This flat plate is the backbone of a wall-climbing cleaning crawler in sea water; positions are in mm from its rotor axis, x forward. On top it carries a sealed box of 274 x 230, a horseshoe open to the rear that eight M5 screws hold from below at (-110, ±109), (-120, ±62), (0, ±62) and (131, ±85), and between its arms a swivel whose 70 mm foot passes through, held by four M6 screws on an 82 mm circle; upright side plates meet it at y = ±116, each twisting it with 510 N m. Below hang a guard on M5 posts at (±90, ±70), anodes on M6 screws at (100, ±35) and a water inlet on an M10 bolt at (-240, 0) that needs 3 mm of adjustment along x, while connectors 16.2 mm across their corners reach the box's floor at (60, 55), (62, -80) and (-117, ±85); two 8 mm shackles behind x = -150 each pull 5 kN rearward or 2 kN upward, between magnet lifts that fill the space beyond y = ±66. Thirty a year.

Twist and shackle loads settle this plate. I choose 10 mm 6061-T6, laser-cut, which leaves room for M5 threads in its edges.

The side plates seat on the long edges, so these are milled square. Each takes six M5 screws and two reamed holes for 6 mm dowels, 256 mm apart: 510 / 0.256 = 2.0 kN a dowel.

A tongue runs back to the inlet bolt, where an 11 mm wide slot gives the 3 mm of adjustment. Its neck is 102 mm wide and clears the lifts by 15 mm a side. Two reamed 14 mm holes at (-189, ±29) take pressed bushes for the shackles: 5,000 / (14 x 10) = 36 MPa. An upward 2 kN bends the neck at the plate's rear edge to 2,000 x 52 / 1,700 = 61 MPa.

Wells of 22 mm let the plugs through. Two 100 x 26 mm slots save weight and let water reach the box's floor.

The part in FreeCAD (millimetres):

```python
"""Chassis plate, where it stands in the crawler: x and y from the rotor axis, z up from the steel under the wheels."""

import math
import FreeCAD as App
import Part
from FreeCAD import Vector

DOWN = Vector(0, 0, -1)
COARSE = {3: 0.5, 4: 0.7, 5: 0.8, 6: 1.0, 8: 1.25, 10: 1.5}  # ISO 261
CLEAR = {3: 3.4, 4: 4.5, 5: 5.5, 6: 6.6, 8: 9, 10: 11}  # ISO 273


def polar(r, angle, centre=(0, 0)):
    return centre[0] + r * math.cos(math.radians(angle)), centre[1] + r * math.sin(math.radians(angle))


def bolt_circle(d, count, first=0, centre=(0, 0)):
    return [polar(d / 2, first + k * 360 / count, centre) for k in range(count)]


def level(points, z):
    return [(x, y, z) for x, y in points]


def both_ends(points):
    return [(side * x, y) for side in (1, -1) for x, y in points]


def both_sides(points):
    return [(x, side * y) for side in (1, -1) for x, y in points]


def drill(at, way, d, depth):
    """Cutters for a pattern of holes, which start 1 mm outside the surface; threads are plain, at their major diameter."""
    return [Part.makeCylinder(d / 2, depth + 1, Vector(*p) - way, way) for p in at]


def slot(x, y, z, centres, width, height):
    """An upright slot along x, with the given distance between the centres of its ends."""
    a, r = centres / 2, width / 2
    p1, p2 = Vector(x - a, y - r, z), Vector(x + a, y - r, z)
    p3, p4 = Vector(x + a, y + r, z), Vector(x - a, y + r, z)
    wire = Part.Wire([
        Part.LineSegment(p1, p2).toShape(),
        Part.Arc(p2, Vector(x + a + r, y, z), p3).toShape(),
        Part.LineSegment(p3, p4).toShape(),
        Part.Arc(p4, Vector(x - a - r, y, z), p1).toShape()])
    return Part.Face(wire).extrude(Vector(0, 0, height))


INNER_Y = 116
POD_PIN_D = 6
CHASSIS_Z = (105, 115)
CHASSIS_SCREWS_X = (-100, -60, -20, 20, 60, 100)  # the end screws stand nearest the wheels, whose load pulls the side plates outward here
SIDE_PINS = both_ends([(128, sum(CHASSIS_Z) / 2)])
SIDE_PIN_DEEP = 12.5
SIDE_PIN_PLAY = 0.07
BOX_X, BOX_Y, BAY_R, BOX_CORNER = 137, 115, 56, 3
BOX_WALL = 12
LID_X, LID_Y, LID_R = BOX_X - BOX_WALL / 2, BOX_Y - BOX_WALL / 2, BAY_R + BOX_WALL / 2
BOX_SCREWS = both_sides([(-110, LID_Y), (-120, LID_R), (0, LID_R), (LID_X, 85)])  # the box stiffens the chassis against twist, so each arm's end is held at both walls
JACK_SOCKETS, SOCKET_WELL = [(60, 55), (62, -80), (-117, -85), (-117, 85)], 22  # in the floor, through wells in the chassis plate
CHASSIS_FRONT, TONGUE_X, TONGUE_R, TONGUE_ROOT = 145, -240, 14, 90
TONGUE_SLOT = 3  # lets the water inlet shift along x
TONGUE_NECK, NECK_CORNER = 51, 8  # half the neck's width, which clears the magnet lifts, and the radius of its corners
CHASSIS_T = CHASSIS_Z[1] - CHASSIS_Z[0]
CHASSIS_WINDOWS, CHASSIS_WINDOW = both_sides([(-25, 85)]), (100, 26)  # they lighten the plate, and let the water cool the box's floor
EYES = both_sides([(-189, 29)])
EYE_D = 14
ANODES = both_sides([(100, 35)])
FLANGE_SCREWS = bolt_circle(82, 4, 45)
FOOT_D = 70
SHROUD_POSTS = both_sides(both_ends([(90, 70)]))

plate = Part.makeBox(BOX_X + CHASSIS_FRONT, 2 * INNER_Y, CHASSIS_T, Vector(-BOX_X, -INNER_Y, CHASSIS_Z[0]))
plate = plate.makeFillet(BOX_CORNER, [e for e in plate.Edges if e.BoundBox.ZLength > CHASSIS_T / 2])

# the tongue's flanks are tangent to its round end and to circles of radius 5 at its root
root_x, root_r = 10 - BOX_X, 5
run = root_x - TONGUE_X
normal = math.atan2(TONGUE_ROOT, run) + math.acos((TONGUE_R - root_r) / math.hypot(run, TONGUE_ROOT))
touch_x, touch_y = polar(TONGUE_R, math.degrees(normal), (TONGUE_X, 0))
neck_x = touch_x + (TONGUE_NECK - touch_y) * math.tan(math.pi - normal)
# a flank is square to its normal
neck_x = touch_x - (TONGUE_NECK - touch_y) * math.sin(normal) / math.cos(normal)
z = CHASSIS_Z[0]
flank = [Vector(touch_x, touch_y, z), Vector(neck_x, TONGUE_NECK, z), Vector(root_x + root_r, TONGUE_NECK, z),
         Vector(root_x + root_r, -TONGUE_NECK, z), Vector(neck_x, -TONGUE_NECK, z), Vector(touch_x, -touch_y, z)]
end = Part.Arc(flank[-1], Vector(TONGUE_X - TONGUE_R, 0, z), flank[0]).toShape()
taper = Part.Face(Part.Wire(Part.makePolygon(flank).Edges + [end])).extrude(Vector(0, 0, CHASSIS_T))

plate = plate.fuse(taper).removeSplitter()
plate = plate.makeFillet(NECK_CORNER, [
    e for e in plate.Edges
    if e.BoundBox.ZLength > CHASSIS_T / 2 and e.CenterOfMass.x < 0 and abs(abs(e.CenterOfMass.y) - TONGUE_NECK) < 0.1])

top, through = CHASSIS_Z[1], CHASSIS_T + 1
cuts = [slot(x, y, z - 1, CHASSIS_WINDOW[0] - CHASSIS_WINDOW[1], CHASSIS_WINDOW[1], CHASSIS_T + 2) for x, y in CHASSIS_WINDOWS]
cuts += drill(level(JACK_SOCKETS, top), DOWN, SOCKET_WELL, through)
cuts += drill([(0, 0, top)], DOWN, FOOT_D + 0.4, through)
cuts.append(slot(TONGUE_X, 0, z - 1, TONGUE_SLOT, CLEAR[10], CHASSIS_T + 2))
cuts += drill(level(FLANGE_SCREWS, top), DOWN, 6, through)  # swivel screws
cuts += drill(level(ANODES, top), DOWN, 6, through)  # anode screws
cuts += drill(level(SHROUD_POSTS, top), DOWN, 5, through)  # shroud posts
cuts += drill(level(EYES, top), DOWN, EYE_D, through)  # eye bushes
cuts += drill(level(BOX_SCREWS, top), DOWN, CLEAR[5], through)  # box screws
cores = []
for side in (1, -1):
    way = Vector(0, -side, 0)
    screws = [(x, side * INNER_Y, sum(CHASSIS_Z) / 2) for x in CHASSIS_SCREWS_X]
    cuts += drill(screws, way, 5, 14)  # side plate screws
    cores += drill(screws, way, 5 - COARSE[5], 14 + 2 * COARSE[5])
    pins = [(x, side * INNER_Y, pin_z) for x, pin_z in SIDE_PINS]
    cuts += drill(pins, way, POD_PIN_D + SIDE_PIN_PLAY, SIDE_PIN_DEEP + 1)  # side plate dowels

result = plate.cut(cuts).cut(cores)
Part.show(result)
```
